- Holds two push-on blades of a loudspeaker, insulated from its metal frame, and shows their polarity for good.
- Datum: the speaker's axis, and the tops of two frame bosses as z = 0. x points outward, midway between the bosses.
- Bosses: M3 threads at x = 33.6, y = ±18. The frame's floor lies 2.5 mm below.
- Blades: each held by two 2 mm rivets, 4 mm apart along x, centred at x = 38, y = ±9.5. Their feet are 6.6 × 6.2 mm. Rivet heads below are 0.3 mm high.
- A round metal seat on the axis, 63.3 mm across at z = 0 and 63 mm at its top, rises past the board to z = 2.5.
- Everything stays within 51 mm of the axis.
- Live metal keeps 1 mm from the frame.
- Receptacles are pushed on by hand. Indoor use.
- 5,000 boards a year.

A flat insulator is enough, because the bosses already lift it off the frame. Phenolic laminate, 2 mm thick, stays stiff under rivets and does not soften when leads are soldered nearby. It is laser-cut, so no die is needed.

The blank is 45 × 14 mm, long enough to take the screws outside the blades. Its inner edge is hollowed to a radius of 32.4 mm, which clears the round seat by about 0.8 mm. The outer corners are cut by 8 mm.

Screw holes are 3.4 mm and rivet holes 2.1 mm. Rivet heads stay 2.2 mm above the frame's floor.

Plus and minus are cut right through between the blades, with strokes 1.5 mm wide. They cannot rub off like print, and they come from the same cut as the outline.

The part in FreeCAD (millimetres):

```python
"""Terminal board. The origin is at x = 38 of the brief's datum; z = 0 is the underside, on the bosses."""

import FreeCAD as App
import Part
from FreeCAD import Vector

TAB_PITCH = 19
RIVET_PITCH = 4
TAB_OUT = 4.7
BOARD_AT, BOARD_L, BOARD_W, BOARD_T = 38, 45, 14, 2
BOARD_CORNER, BOARD_HOLLOW = 8, 32.4  # cut corners, and the radius that clears the round seat
BOSS_IN, BOSS_PITCH = 4.4, 36
BOARD_HOLE, RIVET_HOLE = 3.4, 2.1
SIGN_L, SIGN_W, SIGN_PITCH = 4.5, 1.5, 7.5  # plus and minus, cut through the board beside their tabs
BOARD_SCREWS = [(-BOSS_IN, side * BOSS_PITCH / 2) for side in (-1, 1)]
RIVETS = [(end * RIVET_PITCH / 2, side * TAB_PITCH / 2) for side in (-1, 1) for end in (-1, 1)]

back = TAB_OUT - BOARD_W
outline = [
    Vector(back, -BOARD_L / 2, 0),
    Vector(TAB_OUT - BOARD_CORNER, -BOARD_L / 2, 0),
    Vector(TAB_OUT, -BOARD_L / 2 + BOARD_CORNER, 0),
    Vector(TAB_OUT, BOARD_L / 2 - BOARD_CORNER, 0),
    Vector(TAB_OUT - BOARD_CORNER, BOARD_L / 2, 0),
    Vector(back, BOARD_L / 2, 0),
]
board = Part.Face(Part.makePolygon(outline + outline[:1])).extrude(Vector(0, 0, BOARD_T))

hollow = Part.makeCylinder(BOARD_HOLLOW, BOARD_T, Vector(-BOARD_AT, 0, 0))
bars = [
    Part.makeBox(SIGN_L, SIGN_W, BOARD_T, Vector(-SIGN_L / 2, y - SIGN_W / 2, 0))
    for y in (-SIGN_PITCH / 2, SIGN_PITCH / 2)
]
upright = Part.makeBox(SIGN_W, SIGN_L, BOARD_T, Vector(-SIGN_W / 2, SIGN_PITCH / 2 - SIGN_L / 2, 0))
board = board.cut(hollow).cut(bars[0].multiFuse([bars[1], upright]))

for x, y in BOARD_SCREWS:
    board = board.cut(Part.makeCylinder(BOARD_HOLE / 2, BOARD_T, Vector(x, y, 0)))
for x, y in RIVETS:
    board = board.cut(Part.makeCylinder(RIVET_HOLE / 2, BOARD_T, Vector(x, y, 0)))

result = board.removeSplitter()
Part.show(result)
```
